The forearm of a small robot needs an outer shell that also carries its hand. From the elbow axis, x runs to the hand, y outward, z along the axis. 20,000 a year.

Inside lies a servo with its flank at y = 11. Its bracket has a flat outer face at y = 13, from x = 19 to 52 and 36 mm wide. Tapping screws, 2.2 × 6.5 mm, come out through it at (39, ±10). Bracket and screw heads reach z = ±25.1, up to x = 31.

Beyond z = ±22 the upper arm's link and cover swing past as the elbow turns ±90°, and reach x = 16 beside the shell. Between their sides they come down to y = 19 when the elbow is fully bent outward. Cables run on the inner side, which stays open.

The hand's flat top, 2 mm thick and 36 mm wide, bears at y = -3.3. Its four 2.2 × 13 mm tapping screws come from below at x = 62.5 and 72.5, z = ±9. In a fall, 18 N may push on the fingertips at x = 100.

A lens, 3.6 mm high and 20 mm long at its longer edge, is bonded on the outside near the wrist.

The inner side stays open for cables, so the shell is a trough that lies over the arm from outside. PC-ABS, moulded with 1.6 mm walls, pulls straight out of the tool.

The side walls stand about 27.3 mm from the middle, so their insides clear the screw heads by 0.6 mm. Near the elbow the sides are cut back to x = 16 at the rim and 17.4 at the top, outside the cover's sweep. Only a tongue runs on between the cover's sides, and four ribs stiffen it. They bear on the bracket on both sides of its screws, which enter two short bosses.

Four bosses carry the hand. The fall load levers on them: at worst it pulls with 18 × 37.5 / 10 = 68 N on the pair nearer the fingers, 34 N a screw. The bosses are counterbored by 6.5 mm, so a 13 mm screw still bites 4.5 mm, and the mould's core pins are thick at the root. The pair nearer the fingers has the least room, for its holes end on the sloping wall. The screws reach 11 mm into them, or 11.8 mm if they are 0.8 mm longer, as their tolerance allows. That slope therefore starts at x = 72.5, so these holes end 13.6 mm up in the middle and 12.2 mm up at their lower side, and even a long screw with a blunt tip has 0.4 mm to spare. With the slope 1.5 mm nearer the elbow they would end 11.1 mm up in the middle, and a long screw would jam before it clamps the hand.

Toward the wrist the outside slopes down to the hand, and the lens has a seat 0.3 mm deep in that slope. If the seat were cut square to the slope all round, its upper edge and ends would overhang by up to 0.26 mm and catch on the tool. These walls therefore run along y, with a little draft, which sets the upper edge back by 0.5 mm at the surface and the ends by 0.3 mm. The lower wall stays square to the slope, and the seat's floor still fits the lens.

CAD program (CadQuery, mm):

```python
"""Forearm shell."""

import math
import cadquery as cq

RIGHT, LEFT = -1, 1
SIDES = {RIGHT: "right", LEFT: "left"}
SERVO_WIDTH = 22
PILOT = 1.75
TAPPING_FREE = 2.4
THIN_WALL = 1.6
DRAFT = 0.7
SLOPE = math.tan(math.radians(DRAFT))
SHUT_OFF = 3  # the lean of an edge along which cavity and core shut on each other
BOSS_D = 4.4
BOSS_DRAFT = 0.5
COUNTERBORE = 6.5  # of a long boss
LENS_SHORT = 18
LENS_WIDTH = 3.6
LENS_SEAT = 0.3


def oblong(x, y, width, height, radius):
    return [(x + a * width / 2, y + b * height / 2, radius) for a, b in ((-1, -1), (1, -1), (1, 1), (-1, 1))]


def round_trip(half):
    """A whole outline from its half at positive x."""
    return [*half, *((-x, *rest) for x, *rest in reversed(half))]


ARM_WEB_START = 19
FOREARM_WEB = 13
FOREARM_TONGUE = 52
FOREARM_SCREWS = [(39, -10), (39, 10)]
FOREARM_ROWS = [(-3, 14.6, 11, 21.5, 27.3, 0), (6, 17.3, 13.5, 21.5, 27.3, 5), (42, 20.8, 16, 22.5, 27.3, 12), (72.5, 13.5, 9.5, 19.5, 23.5, 3),
                (84.5, -7, -10, 18, 22, 0)]  # x, outside, shoulder, half face, half width, blend; the last slope clears the hand's longest screws
FOREARM_RIM = [(2, -8), (58, -22, 3), (68, -6, 3), (72, -3, 3), (90, -3)]
WRIST_Y = -3.3
HAND_SCREWS = [(x, z) for x in (62.5, 72.5) for z in (-9, 9)]


def outline(points):
    """A polygon whose corners (x, y, r) are rounded."""
    turn = sum(a[0] * b[1] - b[0] * a[1] for a, b in zip(points, points[1:] + points[:1]))
    corners = points if turn > 0 else points[::-1]
    face = cq.Face.makeFromWires(cq.Wire.makePolygon([cq.Vector(p[0], p[1], 0) for p in corners], close=True))
    for x, y, radius in (p for p in corners if len(p) > 2):
        corner = min(face.Vertices(), key=lambda v: (v.Center() - cq.Vector(x, y, 0)).Length)
        face = face.fillet2D(radius, [corner])
    return face.outerWire()


def raised(plane, height):
    """The place so far along the plane's normal."""
    return cq.Location(plane) * cq.Location(cq.Vector(0, 0, height))


def prism(plane, points, start, end, draft=0.0):
    """The outline on plane, from start to end along its normal, widening by draft."""
    wire = outline(points)
    base = wire.moved(raised(plane, start))
    if not draft:
        return cq.Solid.extrudeLinear(base, [], plane.zDir * (end - start))
    grown = wire.offset2D(abs(end - start) * math.tan(math.radians(draft)), "arc")[0]
    return cq.Solid.makeLoft([base, grown.moved(raised(plane, end))], True)


def posts(plane, spots, d, start, end, draft):
    """Round posts or holes of diameter d at start, widening by draft toward end."""
    length, way = abs(end - start), plane.zDir * math.copysign(1, end - start)
    top = d / 2 + length * math.tan(math.radians(draft))
    return [cq.Solid.makeCone(d / 2, top, length, plane.toWorldCoords((x, y, start)), way) for x, y in spots]


def pilots(plane, spots, start, depth):
    """Cored holes for tapping screws; a negative depth runs against the plane's normal."""
    return posts(plane, spots, PILOT, start, start + depth, -DRAFT)


def bosses(plane, spots, start, end, counterbore=0.0):
    """Hollow bosses for tapping screws; the wall that they stand on closes them. A long one is counterbored, which stiffens its core pin."""
    holes = posts(plane, spots, PILOT, start + counterbore, end, -BOSS_DRAFT)
    holes += posts(plane, spots, TAPPING_FREE + 0.1, start, start + counterbore, -BOSS_DRAFT) if counterbore else []
    return [post.cut(*holes) for post in posts(plane, spots, BOSS_D, start, end, BOSS_DRAFT)]


def under(rim, z0=-90, z1=90):
    """All that lies at lower y than the line rim, between two heights."""
    return prism(cq.Plane.named("XY"), [(-40, rim[0][1]), *rim, (160, rim[-1][1]), (160, -90), (-40, -90)], z0, z1)


def eased(points, blends, closed):
    """Control points of a polyline whose corners start to round so far before each point."""
    out = []
    for i, (p, blend) in enumerate(zip(points, blends)):
        if not closed and i in (0, len(points) - 1):
            out.append(p)
            continue
        before, after = (p + (points[k] - p) * (blend / max((points[k] - p).Length, (blend + blends[k]) / 0.98)) for k in (i - 1, (i + 1) % len(points)))
        out += [before, p, after]
    return out


def moved_in(net, wall):
    """The control net of the face that lies wall inside the given one."""
    count = len(net[0])
    normals = [[(b[(j + 1) % count] - a[j]).cross(b[j] - a[(j + 1) % count]).normalized() for j in range(count)] for a, b in zip(net, net[1:])]
    middle = sum((p for ring in net for p in ring), cq.Vector()) * (1 / (count * len(net)))
    inward = math.copysign(wall, sum(n.dot(middle - p) for ring, row in zip(net, normals) for p, n in zip(ring, row)))

    def shift(i, j):
        near = [row[k] for row in normals[max(i - 1, 0):i + 1] for k in (j - 1, j)]
        mean = sum(near, cq.Vector()) * (1 / len(near))
        return mean * (inward / mean.dot(mean))
    return [[p + shift(i, j) for j, p in enumerate(ring)] for i, ring in enumerate(net)]


def parabola(points, t):
    """The point at t on the curve with three control points."""
    a, b, c = points
    return a * (1 - t) ** 2 + b * (2 * t * (1 - t)) + c * t ** 2


def patch(rows):
    """The face on a net of two or three control points each way."""
    columns = [list(column) for column in zip(*rows)]
    for lines in (rows, columns):
        if len(lines) == 2:
            return cq.Face.makeRuledSurface(*(cq.Edge.makeBezier(line) for line in lines))
    border = [cq.Edge.makeBezier(line) for line in (rows[0], columns[-1], rows[-1], columns[0])]
    steps = (0.25, 0.5, 0.75)
    inside = [parabola([parabola(row, u) for row in rows], v) for u in steps for v in steps]
    return cq.Face.makeNSidedSurface(border, inside)


def skin(rows, wall=0.0):
    """A loft through rows (blend, corners (x, y, z, blend)) with all creases blended.
    With wall: the room inside, which runs 1 mm past an open end."""
    rings, blends = [eased([cq.Vector(*c[:3]) for c in corners], [c[3] for c in corners], True) for _, corners in rows], [row[0] for row in rows]
    net = [list(ring) for ring in zip(*(eased(column, blends, False) for column in zip(*rings)))]
    if wall:
        outer, net = net, moved_in(net, wall)
        for end, next_in in ((0, 1), (-1, -2)):
            a, b, c = (outer[end][k * len(outer[end]) // 3] for k in range(3))
            normal = (b - a).cross(c - a).normalized()
            normal = normal * math.copysign(1, normal.dot(a - outer[next_in][0]))
            ways = [p - q for p, q in zip(outer[end], outer[next_in])]
            net[end] = [p + way * ((1 + normal.dot(a - p)) / normal.dot(way)) for p, way in zip(net[end], ways)]
    count = len(net[0])
    around = [span for j in range(0, count, 3) for span in ((j, j + 1, j + 2), (j + 2, (j + 3) % count))]
    along = [span for i in range(0, len(net) - 1, 3) for span in ((i, i + 1), (i + 1, i + 2, i + 3)) if span[-1] < len(net)]
    faces = [patch([[net[i][j] for j in js] for i in span]) for span in along for js in around]
    for ring in (net[0], net[-1]):
        edges = [cq.Edge.makeBezier([ring[j] for j in js]) for js in around]
        faces.append(cq.Face.makeFromWires(cq.Wire.assembleEdges(edges)))
    return cq.Solid.makeSolid(cq.Shell.makeShell(faces)).fix()


def facet(a, b, share):
    """The plane of a limb cover's face between two rows, so far along it."""
    run = cq.Vector(b[0] - a[0], b[1] - a[1], 0)
    return cq.Plane(cq.Vector(a[0], a[1], 0) + run * share, cq.Vector(0, 0, 1), cq.Vector(-run.y, run.x, 0))


def lens_outline(length, play=0.0):
    return round_trip([(length / 2 + 1 + play, LENS_WIDTH / 2 + play, 1), (length / 2 - 1.5 + play, -LENS_WIDTH / 2 - play, 2)])


FRONT = cq.Plane.named("XZ")  # (x, z), its normal looks inward: a height h on it is y = -h
FLANK = cq.Plane((0, 0, 0), (1, 0, 0), (0, 1, 0))  # (x, -z), its normal is +y


def limb_ring(x, top, shoulder, face, half, blend):
    """A section across a forearm: a face, two bevels and two drafted walls."""
    side = [(x, top, face, blend), (x, shoulder, half - shoulder * SLOPE + 0.15, blend), (x, -34, half + 34 * SLOPE + 0.15, 3)]
    return side + [(a, b, -c, d) for a, b, c, d in reversed(side)]


FOREARM = [(blend, limb_ring(*row, 3)) for *row, blend in FOREARM_ROWS]
FOREARM_LENS = facet(*FOREARM_ROWS[-2:], 0.25)


def lens_seat():
    """Its lower wall is square to the slope; the upper one and the ends run along y with a little draft, so that they leave the tool."""
    way, above = FOREARM_LENS.zDir, 0.2
    back = (LENS_SEAT + above) * math.tan(math.atan2(way.x, way.y) + math.radians(DRAFT))
    floor = lens_outline(LENS_SHORT, 0.1)
    (x0, y0, r0), (x1, y1, r1) = floor[:2]  # ends of the lower and the upper edge
    mouth = round_trip([(x0 + back * (x0 - x1) / (y0 - y1), y0, r0), (x1, y1 - back, r1)])
    wires = [outline(points).moved(raised(FOREARM_LENS, height)) for height, points in ((-LENS_SEAT, floor), (above, mouth))]
    return cq.Solid.makeLoft(wires, True)


def elbow_reliefs():
    """Only a tongue reaches up between the ears of the elbow cover."""
    return [prism(FRONT, [(-8, side * 21.8), (7, side * 23), (15.5, side * 23.2, 1), (16.1, side * 35), (-8, side * 35)], 20, -40, SHUT_OFF) for side in SIDES]


room = cq.Workplane(obj=skin(FOREARM, THIN_WALL))
for post in posts(FLANK, FOREARM_SCREWS, BOSS_D, FOREARM_WEB, 25, DRAFT):
    room = room.cut(post)
for z in (-15, -5, 5, 15):  # ribs stiffen the tongue and bear on the bracket on both sides of its screws
    rib = prism(FLANK, oblong(FOREARM_TONGUE / 2 - 1, z, FOREARM_TONGUE, 1.1, 0.1), SERVO_WIDTH / 2 + 0.4, 22, DRAFT)
    room = room.cut(cq.Workplane(obj=rib).cut(under([(ARM_WEB_START - 3, SERVO_WIDTH / 2), (ARM_WEB_START - 0.4, FOREARM_WEB)])))

# four bosses carry the hand
wrist = cq.Workplane(obj=cq.Compound.makeCompound(bosses(FLANK, HAND_SCREWS, WRIST_Y, 20, COUNTERBORE)))
wrist = wrist.intersect(cq.Workplane(obj=skin(FOREARM, THIN_WALL / 2)))

shell = cq.Workplane(obj=skin(FOREARM)).cut(room).cut(under(FOREARM_RIM))
for relief in elbow_reliefs():
    shell = shell.cut(relief)
shell = shell.union(wrist)
for pilot in pilots(FLANK, FOREARM_SCREWS, FOREARM_WEB, 5.6):
    shell = shell.cut(pilot)
shell = shell.cut(lens_seat())

result = shell
```
